A lifter's control box, 500 mm wide and 320 mm high, needs a door that seals on a 22 mm wide foam gasket against rain. The hinges are on the right, seen from outside. Places are given from the box's lower corner on the hinge side, across and up, in mm. Panel units for 22 mm holes snap in at (165, 258), (210, 258), (90, 198), (130, 198), (190, 198) and (140, 98), and latches of the same size at (455, 60) and (455, 260). A 52 mm battery indicator sits at (100, 258), an M16 cable gland at (85, 148) and an M5 earth stud at (80, 68). Two hinges take M5 screws 40 across, at 46, 74, 246 and 274 up. A pendant parks on the outside by magnets. 150 a year.

Magnets hold the pendant, so the door has to be steel; 2 mm DC01 folds well and suits snap-in units. It is laser-cut with all its holes and then folded twice.

A flat sheet held only by its hinges and latches would bow away from the gasket between the two sides. Flanges 15 mm deep along top and bottom stiffen it, and lap over the box so that rain runs off outside the seal. The door is 330 mm high over its flanges, which clears the 320 mm box by 3 mm at each edge after the sheet's thickness. It is 498 mm wide, 1 mm short of the box on each side, and has no flanges there; on one side they would meet the hinges.

The holes have the clearance that each unit needs: 22.4 mm for panel units and latches, 52.4 mm for the indicator, 16.3 mm for the gland and 5.5 mm for the earth stud. Four 6.4 mm holes take clinch nuts for the hinge screws, because 2 mm of sheet holds too little M5 thread.

The model, in CadQuery:

```python
"""Box door. Its flanges lap over the box, and keep it straight against the gasket.

x runs from the middle of the box, y up from the ground and z from the door's outer face towards the box.
The box's lower corner on the hinge side is at x = -250, y = 572.
"""

import cadquery as cq

SHEET = 2
CLEARANCE = {3: 3.4, 4: 4.5, 5: 5.5, 6: 6.6, 8: 9, 10: 11, 12: 13.5}
BOX_HALF = 250
BOX_BOTTOM = 572
BOX_TOP = 892
DOOR_FLANGE = 15
DOOR_PLAY = 1
FITTINGS_Z = (632, 832)
HINGE_SCREWS = [(40, -14), (40, 14)]
CLINCH = 6.4
LATCH_X = 205
INDICATOR_AT = (-150, 830)
KEY_AT = (-85, 830)
ALARM_AT = (-40, 830)
INLET_AT = (-110, 670)
GLAND_AT = (-165, 720)
LAMPS_AT, RELEASE_AT = [(-160, 770), (-120, 770)], (-60, 770)
INDICATOR, PANEL_DEVICE, GLAND = 52, 22, 16
DOOR_EARTH = (-170, 640)

DOOR_NUTS = [(-BOX_HALF + along, z + up) for z in FITTINGS_Z for along, up in HINGE_SCREWS]
DOOR_HALF, DOOR_SPAN = BOX_HALF - DOOR_PLAY, (BOX_BOTTOM - DOOR_PLAY - 2 * SHEET, BOX_TOP + DOOR_PLAY + 2 * SHEET)
DOOR_HOLES = {INDICATOR + 0.4: [INDICATOR_AT], PANEL_DEVICE + 0.4: [KEY_AT, ALARM_AT, INLET_AT, RELEASE_AT, *LAMPS_AT, *[(LATCH_X, z) for z in FITTINGS_Z]],
              GLAND + 0.3: [GLAND_AT], CLEARANCE[5]: [DOOR_EARTH], CLINCH: DOOR_NUTS}

low, high = DOOR_SPAN
inside = (
    cq.Workplane("XY", origin=(0, low + SHEET, SHEET))
    .box(2 * DOOR_HALF, high - low - 2 * SHEET, DOOR_FLANGE - SHEET, centered=(True, False, False))
    .edges("|X and <Z")
    .fillet(SHEET)
)
part = (
    cq.Workplane("XY", origin=(0, low, 0))
    .box(2 * DOOR_HALF, high - low, DOOR_FLANGE, centered=(True, False, False))
    .edges("|X and <Z")
    .fillet(2 * SHEET)
    .cut(inside)
)
for diameter, places in DOOR_HOLES.items():
    part = part.cut(cq.Workplane("XY").pushPoints(places).circle(diameter / 2).extrude(SHEET))

result = part
```
